A delivery robot backs onto a wall dock many times a day, and two level bars on its rear take the charge. Design the bar.

- The dock's sprung contacts press on it from behind the robot and may land some way off centre to either side. Current: 10 A.
- The bars' centre lines are 20 mm apart, one plus and one minus.
- Each bar lies in a pocket of a plastic plate, 164 mm long and 11 mm high with round ends. The surface round the pocket is 4 mm above the pocket's floor, and the bar must stand clear of it.
- Behind the pocket's floor the plastic is 6 mm thick, with 3.4 mm holes 55 mm to each side of the middle. An opening in the middle lets a ring terminal for M3 reach the bar.
- No fastener may show on the contact face.
- Wiped with disinfectant; scraped at every docking.
- 300 a year.

The contact face must be plain, so everything is fastened from behind, and that sets the thickness. An M3 x 10 screw through 6 mm of plastic leaves 4 mm in the bar. I tap 5 mm deep and drill 6.3 mm. In an 8 mm bar, 1.7 mm of metal stays closed in front of the hole's full width and about 0.95 mm in front of the drill's point, which runs 0.75 mm deeper. The face stands 4 mm above its surroundings.

The bar is 156 mm long and 10 mm high with full round ends, which leaves 10 mm between the two poles. Its section of about 80 mm² is far more than 10 A needs.

I laser-cut it from brass plate, which conducts well and can be tapped, and plate it with nickel against tarnish and scraping. The laser leaves the edge round the contact face sharp, and it stands 4 mm proud where hands wipe: it gets a 0.5 mm chamfer all round before the bar is plated, which leaves the dock's contacts a flat of 155 x 9 mm. Three threads lie in a row: the outer two hold the bar, and the middle one takes the cable's terminal, so no current passes through a fixing screw.

The part in OpenSCAD (millimetres):

```openscad
// Charging bar.

$fn = 96;
eps = 0.01;

BAR_SIZE = [156, 10, 8];
CORE = 2.5;  // M3 tap drill; a tapped hole is drawn at its major diameter
BAR_SCREW_X = [-55, 55];
BAR_THREAD_L = 5;
BAR_THREADS = concat([0], BAR_SCREW_X);  // the middle one takes the cable's terminal

length = BAR_SIZE[0];
high = BAR_SIZE[1];
thick = BAR_SIZE[2];
edge = 0.5;  // round the contact face, where hands wipe; cut before plating

module bar_end() {
    cylinder(d = high, h = thick - edge);
    translate([0, 0, thick - edge])
        cylinder(r1 = high / 2, r2 = high / 2 - edge, h = edge);
}

module tapped_hole() {
    translate([0, 0, -eps]) {
        cylinder(d = CORE, h = BAR_THREAD_L + 1.3 + eps);
        cylinder(d = 3, h = BAR_THREAD_L + eps);  // M3
    }
}

module bar() {
    difference() {
        hull()
            for (side = [-1, 1])
                translate([side * (length - high) / 2, 0, 0])
                    bar_end();
        for (x = BAR_THREADS)
            translate([x, 0, 0])
                tapped_hole();
    }
}

bar();
```
